Two shafts with 6 mm square ends meet inside a sander's drive cover, one solid and one flexible. This part couples them and runs in a ball bearing.

Measured along the axis from the bearing's rear face:

- bearing 12 × 28 × 8 mm, from 0 to 8 mm ahead, its outer ring held by the cover;
- the solid shaft comes from behind and ends 3.5 mm ahead;
- the flexible shaft's square starts 4 mm ahead and leads forward; it slides a little as the tool's head tilts;
- free room: 12.5 mm behind (a nylon liner round the solid shaft can grow up to there), 20 mm ahead, 23 mm across.

It carries 3.2 Nm at up to 1,600 rpm and must not creep out of the bearing. Yearly need: 20,000.

Both shafts have the same square, so one socket right through the piece serves both. A broach can then be pulled through, with no blind floor to leave chips on. The square is 6.1 mm, which lets the flexible shaft slide.

The piece is 30 mm long: 12 mm behind the bearing's face and 18 ahead. That gives the solid shaft 15.5 mm of hold and the flexible one 14.

A 16 mm collar bears on the bearing's inner ring, and a circlip in an 11.5 mm groove holds the other side. The groove is the thinnest place, with 1.4 mm left outside the square's corners. Counted as a tube of 11.5 over 8.6 mm, it sees 16 MPa at 3.2 Nm.

Tempered 42CrMo4 bar resists wear from the sliding square and needs no hardening after turning. Only the bearing's seat is ground, to 12.01 mm for a light press fit.

The part in CadQuery (millimetres):

```python
"""Shaft connector. z = 0 is the bearing's rear face, and z runs backward."""

import cadquery as cq

SOCKET = 6.1
SOCKET_PILOT = 6.3

CONNECTOR = [(11.2, -18), (12.01, -17.6), (12.01, 0), (16, 0), (16, 12)]
CONNECTOR_GROOVE = (11.5, -9.1, -8)  # DIN 471 12


def turned(profile):
    """A profile of (diameter, z) revolved about z."""
    return (
        cq.Workplane("XZ")
        .polyline([(d / 2, z) for d, z in profile])
        .close()
        .revolve(360, (0, 0, 0), (0, 1, 0))
    )


def shaft(profile, *grooves):
    """A turned shaft with its grooves (diameter, from, to)."""
    part = turned([(0, profile[0][1]), *profile, (0, profile[-1][1])])
    for d, z0, z1 in grooves:
        part = part.cut(turned([(d, z0), (30, z0), (30, z1), (d, z1)]))
    return part


connector = (
    shaft(CONNECTOR, CONNECTOR_GROOVE)
    .faces(">Z")
    .workplane(origin=(0, 0, 0))
    .rect(SOCKET, SOCKET)
    .cutThruAll()
    .faces(">Z")
    .workplane(origin=(0, 0, 0))
    .hole(SOCKET_PILOT)
)

result = connector
```
